- Spaces twelve steel balls of 16 mm between two vee races, one on a grinder's saddle and one on its table.
- Races: each 700 long, with the last 5 at each end bevelled. Between their faces there is a gap of 6.6.
- Side walls: 28 apart, along the whole way.
- End plates on the saddle: 356 from the middle at each end.
- Motion: the table goes 254 to each side of the middle. The balls roll, so the cage goes half as far.
- Take the load's centre as the table's middle. All twelve balls must stay on both races, and stay loaded, at both ends of the stroke.
- The cage carries no load itself. It lies in way oil and must not scratch the races. 300 a year.

At full stroke the table's middle is 127 from the cage's. With the balls evenly spaced, those at the far end would lose their load. I put them in two groups of six, 20 apart, with the outermost 428 apart. A ball's even share is then 1/12 = 0.083 of the load, and the offset takes off 127 x 214 / 336,750 = 0.081, so even the last ball still carries a little.

The outermost ball reaches 127 + 214 = 341, short of the bevel at 345. The cage is 450 long and reaches 352, which leaves 4 to the end plates.

It is 6 thick in a gap of 6.6 and 27.4 wide between the walls, so it slides without rubbing hard. The holes are 16.3, and 3.7 of material stays between them.

Acetal is slippery, stands oil and is softer than the races. The shape is flat, so it is laser cut from sheet and needs no mould.

The model, in build123d:

```python
"""Vee cage."""

from build123d import *

SIDES = (-1, 1)
CUT = Mode.SUBTRACT
BALL_D, BALL_COUNT, BALL_STEP, BALL_SPAN, CAGE_L = 16, 12, 20, 428, 450
RACE_W = 28
VEE_CAGE_T = 6
BALLS = sorted(s * (BALL_SPAN / 2 - k * BALL_STEP) for s in SIDES for k in range(BALL_COUNT // 2))
thickness = VEE_CAGE_T

with BuildPart() as cage:
    with BuildSketch():
        RectangleRounded(CAGE_L, RACE_W - 0.6, 3)
        with Locations(*[(x, 0) for x in BALLS]):
            Circle(BALL_D / 2 + 0.15, mode=CUT)
    extrude(amount=thickness)

result = cage.part
```
